On a toy airplane's undercarriage, each small wheel runs loose on a 0.8 mm steel wire and needs a flat face on its inner side to run against. The wheel's hub is 4 mm across there. Taking that face as the datum, the wire runs straight inboard for about 0.9 mm, then bends upward on a 1.2 mm centreline radius into a nearly vertical leg, whose centreline stands 2 mm from the face. The stop is fitted by hand from the axle's open end, must neither turn with the wheel nor work loose, and shouldn't catch grass. Mould cores move only straight. With two on each airplane, 200,000 a year are needed.

A pressed collar needs no glue and no second bend in the wire. It is 4 mm across, to match the wheel's hub, and 2.9 mm long, so that it covers the bend.

It slides along the axle until the bend enters a slot 1 mm wide, open on one side. The leg standing in that slot stops the collar from turning. Little straight wire is left to hold on to, so the bore there has three flats round a 0.7 mm circle, which the 0.8 mm wire crushes. Behind them the bore widens to 1.4 mm, to clear the start of the bend.

The inboard end is rounded by 1 mm, so that grass slides off. Polypropylene lets the flats deform without cracking. Slot, bore and dome all draw along the axle, so a plain two-part mould makes it.

The model, in OpenSCAD:

```openscad
// Axle collar. Pressed along the axle onto the wire's elbow, which lies in its slot and keys it; it gives the wheel a flat face, at z = 0.

$fn = 96;

CRUSH_BORE = 0.7;  // the circle within three flats that grip a shaft or wire of 0.8
WHEEL_BORE = 1;
HUB_D = 4;
COLLAR_L = 2.9;
COLLAR_GRIP = 1.5;
FILLET = 1;
eps = 0.01;

// A three-sided hole with a lead-in, down from z = 0, and a round well of the given height above it.
// The steel crushes its flats into the corners, and doesn't stretch the collar.
module crush_bore(depth, well) {
    translate([0, 0, -depth - eps])
        linear_extrude(depth + 2 * eps)
            offset(r = 0.15) offset(delta = -0.15)
                circle(r = CRUSH_BORE, $fn = 3);
    rotate_extrude()
        polygon([
            [0, -0.5],
            [0.2, -0.5],
            [CRUSH_BORE, 0],
            [CRUSH_BORE, well],
            [0, well]
        ]);
}

// The hub, with its lower rim rounded.
module body() {
    rotate_extrude()
        polygon(concat(
            [[0, 0], [0, -COLLAR_L]],
            [for (i = [0:24]) let (a = -90 + i * 90 / 24)
                [HUB_D / 2 - FILLET + FILLET * cos(a),
                 -COLLAR_L + FILLET + FILLET * sin(a)]],
            [[HUB_D / 2, 0]]
        ));
}

difference() {
    body();

    // the grip opens downwards, into the well
    translate([0, 0, -COLLAR_GRIP])
        rotate([180, 0, 90])
            crush_bore(COLLAR_GRIP, COLLAR_L);

    // the slot for the wire's elbow
    translate([-WHEEL_BORE / 2, 0, 0.2 - COLLAR_GRIP - COLLAR_L])
        cube([WHEEL_BORE, HUB_D, COLLAR_L]);
}
```
